A thin plastic end shell on a mobile robot needs support that also ties it to the frame. Take as datum the floor plate's top face and the shell's inner face, which is flat for 17 mm of height around a level 79 mm up. The support joins that face to an M5 thread in the plate, 20 mm behind it and 13 mm to one side, which can be reached only from above. It also carries a contact strip whose back lies in the plane of the inner face, with two M5 threads 12 mm up and 26 mm apart, and a top cover whose underside is 206 mm up, held by an M4 screw 20 mm behind the face. Contact happens at 0.1 m/s. Indoors; 1,600 a year.

Three neighbours at three heights suggest one upright with a foot and a head. I cut it by laser from 2.28 mm galvanised sheet, 46 mm wide, and bend it twice into a C; the zinc needs no further coating.

The upright's front face lies in the datum plane, so it meets both the shell, to which it is glued over about 46 × 17 mm, and the back of the contact strip. Two 5.5 mm holes take the strip's screws, so a push on the strip goes into the steel and not the shell.

The foot is 36 mm long with a 5.5 mm hole. Straight above it, the 32 mm head has a 12 mm hole for the screwdriver; without that the head would hide the screw. Beside it, a 5.4 mm hole takes a clinch nut for the cover, as the sheet is too thin for a good M4 thread.

The part in build123d (millimetres):

```python
"""Shell stay. Glued to the shell's inner face, y = 0; it is screwed down on the floor plate, whose top face is z = 33, and carries a contact strip and a top cover."""

from build123d import *

FLOOR = 33
RIM = 239
DRIVER_HOLE = 12
STAY_W = 46
STAY_T = 2.28
STAY_FOOT = 36
STAY_HEAD = 32
STAY_HOLE = 20
STAY_SCREW, STAY_STRIP_SCREWS = (-13, STAY_HOLE), [(-13, 45), (13, 45)]
CLEAR = {3: 3.4, 4: 4.5, 5: 5.5, 6: 6.6, 8: 9, 10: 11, 12: 13.5}
CLINCH_HOLE = {4: 5.4, 5: 6.4}
UP = (Align.CENTER, Align.CENTER, Align.MIN)


def at_height(points, z):
    return [(x, y, z) for x, y in points]


def rod(diameter, z0, z1, at=((0, 0),), plane=Plane.XY, mode=Mode.ADD):
    with Locations(plane), Locations(*at_height(at, z0)):
        Cylinder(diameter / 2, z1 - z0, align=UP, mode=mode)


def bore(diameter, z0, z1, at=((0, 0),), plane=Plane.XY):
    rod(diameter, z0, z1, at, plane, Mode.SUBTRACT)


def folded(path, thickness, radius, plane):
    """Section of a bent sheet along its middle line."""
    with BuildSketch(plane) as section:
        with BuildLine():
            FilletPolyline(*path, radius=radius + thickness / 2)
        trace(line_width=thickness)
    return section.sketch


half = STAY_T / 2
path = [(STAY_FOOT, FLOOR + half), (half, FLOOR + half), (half, RIM - half), (STAY_HEAD, RIM - half)]
with BuildPart() as stay:
    extrude(folded(path, STAY_T, STAY_T, Plane.YZ), amount=STAY_W / 2, both=True)
    bore(CLEAR[5], FLOOR, FLOOR + STAY_T, [STAY_SCREW])
    bore(DRIVER_HOLE, RIM - STAY_T, RIM, [STAY_SCREW])
    bore(CLEAR[5], -STAY_T, 0, STAY_STRIP_SCREWS, Plane.XZ)
    bore(CLINCH_HOLE[4], RIM - STAY_T, RIM, [(0, STAY_HOLE)])

result = stay.part
```
